- Turns the crank of one gripper finger, driven by a worm.
- Datum: the crank's pivot; angles from the line that runs square from it to the worm's axis, counter-clockwise.
- Worm: right-hand, single start, module 1, pitch diameter 11.6 mm, its axis 23.8 mm from the pivot. It is case-hardened and runs in grease.
- The crank swings 46° from open to closed; the meshing point then moves from 0° to -46° on this part.
- The part sits in a slot of the crank, 8.4 mm wide.
- It is joined to the crank by a 5 mm pin at the pivot and a 4 mm pin at radius 9 mm, 83°. No play is allowed there.
- Torque: up to 16 N m.
- 100 a year.

A pitch radius of 23.8 − 5.8 = 18 mm makes this a 36-tooth gear of module 1, but only a 46° swing is used. So I keep the teeth from -65° to +15°, which leaves at least 15° in mesh beyond both ends of travel, and cut the rest down to a body round the two pins.

It is 8 mm thick, with 0.2 mm to each side of the slot. The tooth force is 16 / 0.018 = 889 N, or roughly 290 MPa at the tooth root. That and the small contact spot call for 16MnCr5, case-hardened. The teeth lean by 4.9° to follow the worm.

The blank is cut by laser, drilled, then hobbed. Both holes are ground after hardening to 0.02 mm under their pins, for a press fit. The outer pin alone could carry the torque: 16 / 0.009 = 1,780 N, or 71 MPa in double shear.

CAD program (CadQuery, mm):

```python
"""Right worm sector."""

import math
import cadquery as cq

SIDES = (-1, 1)
CRANK_PIVOT = cq.Vector(30.5, 55)
KNUCKLE = cq.Vector(62, 51)
PIVOT_D = 5
CROSS_PIN_D = 4
DRIVE_PIN_AT = 9
PRESSED = -0.02
WORM_MODULE = 1
SECTOR_TEETH = 36
SECTOR_W = 8
SECTOR_SPAN = (-6.5, 1.5)
WORM_PITCH_D = 11.6
BACKLASH = 0.1


def polar(radius, angle):
    return radius * math.cos(math.radians(angle)), radius * math.sin(math.radians(angle))


def spaced(count, first=0):
    return [first + k * 360 / count for k in range(count)]


CRANK_ARM = KNUCKLE - CRANK_PIVOT
CRANK_ANGLE = math.degrees(math.atan2(CRANK_ARM.y, CRANK_ARM.x))


def gear_sketch(plane, module, teeth, backlash):
    """Involute teeth of 20 degrees, the first on +x."""
    pitch, pressure = module * teeth / 2, math.radians(20)
    base = pitch * math.cos(pressure)

    def half(radius):
        roll = math.acos(min(1, base / radius))
        return math.degrees((math.pi * module / 2 - backlash) / (2 * pitch) + math.tan(pressure) - pressure - math.tan(roll) + roll)

    radii = (pitch - 1.25 * module, pitch, pitch + module)
    flanks = [[polar(r, a + side * half(r)) for r in radii[::-side]] for a in spaced(teeth) for side in SIDES]
    sketch = plane.moveTo(*flanks[0][0]).threePointArc(*flanks[0][1:])
    for start, middle, end in flanks[1:]:
        sketch = sketch.lineTo(*start).threePointArc(middle, end)
    return sketch.close()


def sector_blank():
    first, last = (k * 360 / SECTOR_TEETH for k in SECTOR_SPAN)
    corners = [polar(10, first), polar(30, first), polar(30, last), polar(14, last), (4.5, 13.5), (-3.5, 13.5), (-6.5, -3.5)]
    blank = cq.Workplane("XY").polyline(corners).close().extrude(SECTOR_W)
    for (x, y), radius in zip(corners[-3:], (3, 3, 4)):
        blank = blank.edges(cq.selectors.NearestToPointSelector((x, y, SECTOR_W / 2))).fillet(radius)
    return blank


hand = 1

twist = hand * math.degrees(2 * SECTOR_W / (SECTOR_TEETH * WORM_PITCH_D))
teeth = gear_sketch(
    cq.Workplane("XY").transformed(rotate=(0, 0, -twist / 2)), WORM_MODULE, SECTOR_TEETH, BACKLASH
).twistExtrude(SECTOR_W, twist)

result = (
    sector_blank()
    .faces(">Z")
    .workplane(origin=(0, 0, 0))
    .hole(PIVOT_D + PRESSED)
    .moveTo(*polar(DRIVE_PIN_AT, 90 + CRANK_ANGLE))
    .hole(CROSS_PIN_D + PRESSED)
    .intersect(teeth)
)
```
